We need the plate on which the robot's base is bolted to its welded floor stand. 400 a year.

Datum: centre of the upper face.
- Above: a cast foot, 270 mm square, held by four M12 bolts on a 240 mm square. 15.5 mm of each bolt reaches below the foot.
- Two locating pins at (0, ±125), with 10 mm shanks 8 mm long, place the foot by its 8 mm holes. They must be replaceable, and their shanks must not stand above the face.
- Below: four upright members, 7.94 mm thick, centred 139.3 mm from the middle on all four sides. They are welded to this plate.

A hard start of the arm tilts the foot with 1,700 N m in any direction, which is up to 5 kN on one bolt. The foot needs a flat seat. Hands will meet the outer edge.

Welding pulls a plate out of flat, so the seat is machined after the stand is welded. The blank is plasma-cut from 15.88 mm S235 and faced to 14 mm. Threads, pin holes and a 0.4 mm edge chamfer follow in the same set-up, which keeps them true to the face.

The plate is 290 mm square, so it covers the upright members, whose outer faces stand 143 mm out. Its 14 mm gives the M12 threads more than one diameter of length. The bolts' ends come out 1.5 mm below, 9 mm clear of the members.

The pin holes are reamed to 9.98 mm for a press fit and 8.2 mm deep, so the shanks lie 0.2 mm under the face and the foot traps them. A 5 mm hole goes on through the plate below each pin, to knock it out.

CAD program (build123d, mm):

```python
"""Stand top. Faced, tapped and reamed on the welded cross. The origin is the centre of the underside, so the brief's datum lies at z = 14."""

from types import SimpleNamespace as Sizes
from build123d import *

EDGE_BREAK = 0.4  # on the cut edges that a hand meets
METRIC = {2.5: (0.45, 2.05, 2.9, 4.5), 3: (0.5, 2.5, 3.4, 5.5), 4: (0.7, 3.3, 4.5, 7), 5: (0.8, 4.2, 5.5, 8.5), 6: (1, 5, 6.6, 10), 8: (1.25, 6.8, 9, 13), 12: (1.75, 10.2, 14, 18)}
FOOT = Sizes(side=270, thick=14, corner=14, bolts=240, pad_x=81, pad_y=119, pad=(28, 30, 22), dowel_r=125, dowel=8, seat=12, spot=27, mark=(107.7, 0, 160))
LOCATOR = Sizes(shank=10, seat=9.98, long=8, sunk=0.2, head=7.97, high=8, land=1.8, knock_out=5)
STAND = Sizes(half=145, reach=720, high=142, sheet=1.52, top=14, top_plate=15.88, rib=7.94, rib_reach=670, screws=((204, 107), (163, 13), (540, 13)), webs=48, play=0.25)  # ribs, their play to each side of a leg, and two webs under each tread


def outline(points, plane=Plane.XY):
    """A face through points in which a third number is that corner's radius."""
    face = Face(Wire.make_polygon([p[:2] for p in points]))
    for x, y, *radius in points:
        if radius:
            face = face.fillet_2d(radius[0], [face.vertices().sort_by_distance((x, y, 0))[0]])
    return plane * face


def spun(points, axis=Axis.Z):
    """A solid of revolution about Z or X through (radius, place along the axis, corner radius)."""
    return Solid.revolve(outline(points, Plane.XZ if axis == Axis.Z else Plane((0, 0, 0), (0, 0, -1), (0, -1, 0))), 360, axis)


def oblong(x, y, radius, at=(0, 0), z=0):
    return outline([(at[0] + i * x / 2, at[1] + j * y / 2, radius) for i, j in ((-1, -1), (1, -1), (1, 1), (-1, 1))], Plane.XY.offset(z))


def holes(kind, places, way, d, depth, blind=False):
    """Holes of one kind: "drill", "ream", "gauge" (countersunk, and reamed down to the drill's point), "tap" (d is the thread) or "sink" (flat-bottomed)."""
    return [Sizes(kind=kind, at=Vector(p), way=Vector(way), d=d, depth=depth, blind=blind) for p in places]


def run_out(kind, d):
    """How much deeper than its thread or ream a blind hole is drilled."""
    return {"tap": 2 + d / 4, "ream": 1, "drill": 0, "gauge": 0}[kind]


def bored(hole_list):
    """What the holes take away; a blind one ends in the drill's point."""
    solids = []
    for h in hole_list:
        mouth = [(h.d / 2 + EDGE_BREAK + 0.5, -0.5), (h.d / 2, EDGE_BREAK)] if h.kind == "gauge" else [(h.d / 2, -0.5)]
        profile = [(0, -0.5), *mouth, (h.d / 2, h.depth)]
        if h.blind:
            core, more = METRIC[h.d][1] if h.kind == "tap" else h.d - 0.2 * (h.kind == "ream"), run_out(h.kind, h.d)
            profile += [(core / 2, h.depth), (core / 2, h.depth + more)] * bool(more) + [(0, h.depth + more + 0.3 * core)]
        else:
            profile += [(0, h.depth)]
        solids.append(Plane(h.at, z_dir=h.way) * spun(profile))
    return solids


DOWN = (0, 0, -1)


def foot_bolts(z):
    return [Vector(i * FOOT.bolts / 2, j * FOOT.bolts / 2, z) for i in (1, -1) for j in (1, -1)]


def foot_dowels(z):
    return [(0, side * FOOT.dowel_r, z) for side in (1, -1)]


def stand_top_holes():
    k, pins = LOCATOR, foot_dowels(STAND.top)
    return holes("tap", foot_bolts(STAND.top), DOWN, 12, STAND.top + 0.5) + holes("ream", pins, DOWN, k.seat, k.long + k.sunk, True) + holes("drill", pins, DOWN, k.knock_out, STAND.top + 0.5)


def stand_top_plan():
    return oblong(2 * STAND.half, 2 * STAND.half, 3)


with BuildPart() as top:
    extrude(stand_top_plan(), amount=STAND.top)
    chamfer(top.faces().sort_by()[-1].edges(), EDGE_BREAK)
    add(bored(stand_top_holes()), mode=Mode.SUBTRACT)

result = top.part
```
